On an exoskeleton's left knee, this ring clamps the joint's main bearing in its housing and carries the end stop. Angles are from the line toward the motor, heights from the bearing's face. The bearing is 126 mm across, its outer race begins at 59.7 mm radius, and it stands 0.2 mm proud of a 148 mm rim. The rim has 4 mm dowels on that line, 68.5 mm each side of the axis, and M4 threads on the same circle at 18°, 70°, 102° and 158° to both sides. The turning output rises in a 45° cone from 58.5 mm radius, to a flange 5 mm up. In the flange is a groove, 67.6 mm in radius, 7.4 mm wide and 5 mm deep, with its end centres 150° apart. At mid-travel the groove is centred 45° from the line, toward the front. The knee must stop after 58° to 59° each way, under 250 Nm. One a year.

The stop takes 250 / 0.0676 = 3.7 kN. A lug milled in one piece with the ring needs no fastening of its own, so I mill both from 7075.

The ring is 4 mm thick. Its 60.5 mm inner radius presses only on the bearing's outer race, and it seats on the bearing before the rim. A 3 mm bevel inside follows the output's cone; a square corner would hit it.

The lug is 6.4 mm wide, with 0.5 mm of room each side. Its end centres are 34° apart, so it travels (150 − 34) / 2 = 58° each way, plus 0.4° of play. It lies between the screws at 18° and 70°. It reaches 4.5 mm into the groove, so its end bears 3,700 / (6.4 × 4.5) = 128 MPa.

The dowels carry the stop load. The hole near the lug is round, and the opposite one is a slot, so the dowels' spacing can't jam the ring. Eight countersunk M4 screws clamp it.

CAD program (FreeCAD, mm):

```python
"""Knee stop ring. The bearing's face is at z = 24; the motor lies toward +y and the front toward -x, and angles here run from +x."""

import math
import FreeCAD as App
import Part
from FreeCAD import Vector

SLIP = 0.04
CLEARANCE = {2.5: 2.9, 3: 3.4, 4: 4.5, 5: 5.5, 6: 6.6, 8: 9}
SUNK_HEAD = 2.24
DOWEL_FLOAT = 0.5  # where a dowel or spigot already places the mating piece, the next dowel stands in a slot, with so much room at each end


def circle_of(radius, count, first=0):
    return [polar(radius, first + 360 * k / count) for k in range(count)]


def polar(radius, angle):
    return radius * math.cos(math.radians(angle)), radius * math.sin(math.radians(angle))


def both(*points):
    """Each point and its mirror image across the middle line."""
    return [(s * x, y) for x, y in points for s in (1, -1)]


DRUM_R = 74
DRUM_TOP = 24
STOP_CIRCLE, STOP_TOP, STOP_LUG_TOP, STOP_BORE_R, STOP_BEVEL = 68.5, 28, 33.5, 60.5, 3
STOP_TRACK, STOP_GROOVE, STOP_SPAN, STOP_PLAY = 67.6, 7.4, 75, 0.5  # the groove's radius, its width, its degrees to each side, and the lug's room in it
STOP_MIDDLE, STOP_SWING = {"Hip": -48, "Knee": -45}, {"Hip": 69, "Knee": 58}
STOP_SCREWS, STOP_DOWELS = both(*(polar(STOP_CIRCLE, a) for a in (-68, -12, 20, 72))), circle_of(STOP_CIRCLE, 2, 90)  # uneven, so that a ring fits one way only


def slot(a, b, width):
    way = (b - a).normalize() * (width / 2)
    side = Vector(-way.y, way.x, 0)
    edges = [
        Part.LineSegment(a + side, b + side).toShape(),
        Part.Arc(b + side, b + way, b - side).toShape(),
        Part.LineSegment(b - side, a - side).toShape(),
        Part.Arc(a - side, a - way, a + side).toShape(),
    ]
    return Part.Face(Part.Wire(edges))


def arc_slot(radius, start, span, width):
    def at(r, angle):
        return Vector(*polar(r, angle), 0)

    end, middle = start + span, start + span / 2
    inner, outer = radius - width / 2, radius + width / 2
    first_tip = at(radius, start) + at(width / 2, start - 90)
    last_tip = at(radius, end) + at(width / 2, end + 90)
    edges = [
        Part.Arc(at(outer, start), at(outer, middle), at(outer, end)).toShape(),
        Part.Arc(at(outer, end), last_tip, at(inner, end)).toShape(),
        Part.Arc(at(inner, end), at(inner, middle), at(inner, start)).toShape(),
        Part.Arc(at(inner, start), first_tip, at(outer, start)).toShape(),
    ]
    return Part.Face(Part.Wire(edges))


def pad(face, start, end):
    return face.translated(Vector(0, 0, start)).extrude(Vector(0, 0, end - start))


def dowel_slot(d, pair):
    """Lies at the second place of a pair and points at the first: its flanks hold the angle, and its length leaves their distance free."""
    first, second = [Vector(x, y, 0) for x, y in pair]
    way = (second - first).normalize() * DOWEL_FLOAT
    return slot(second - way, second + way, d + SLIP)


def countersunk(m, depth, x, y, top):
    head, hole = SUNK_HEAD * m / 2, CLEARANCE[m] / 2
    sink = head - hole
    down = Vector(0, 0, -1)
    cone = Part.makeCone(head, hole, sink, Vector(x, y, top), down)
    return cone.fuse(Part.makeCylinder(hole, depth - sink, Vector(x, y, top - sink), down))


joint = "Knee"

half = STOP_SPAN - STOP_SWING[joint]
height = STOP_TOP - DRUM_TOP

bore = Part.makeCylinder(STOP_BORE_R, height - STOP_BEVEL, Vector(0, 0, DRUM_TOP))
bevel = Part.makeCone(STOP_BORE_R, STOP_BORE_R + STOP_BEVEL, STOP_BEVEL, Vector(0, 0, STOP_TOP - STOP_BEVEL))
part = Part.makeCylinder(DRUM_R, height, Vector(0, 0, DRUM_TOP)).cut(bore.fuse(bevel))

lug = arc_slot(STOP_TRACK, STOP_MIDDLE[joint] + 180 - half, 2 * half, STOP_GROOVE - 2 * STOP_PLAY)
part = part.fuse(pad(lug, STOP_TOP, STOP_LUG_TOP)).removeSplitter()

for x, y in STOP_SCREWS:
    part = part.cut(countersunk(4, height, x, y, STOP_TOP))
part = part.cut(Part.makeCylinder(4 / 2, height, Vector(*STOP_DOWELS[0], DRUM_TOP)))  # beside the lug
part = part.cut(pad(dowel_slot(4, STOP_DOWELS), DRUM_TOP, STOP_TOP))

result = part.removeSplitter()
Part.show(result)
```
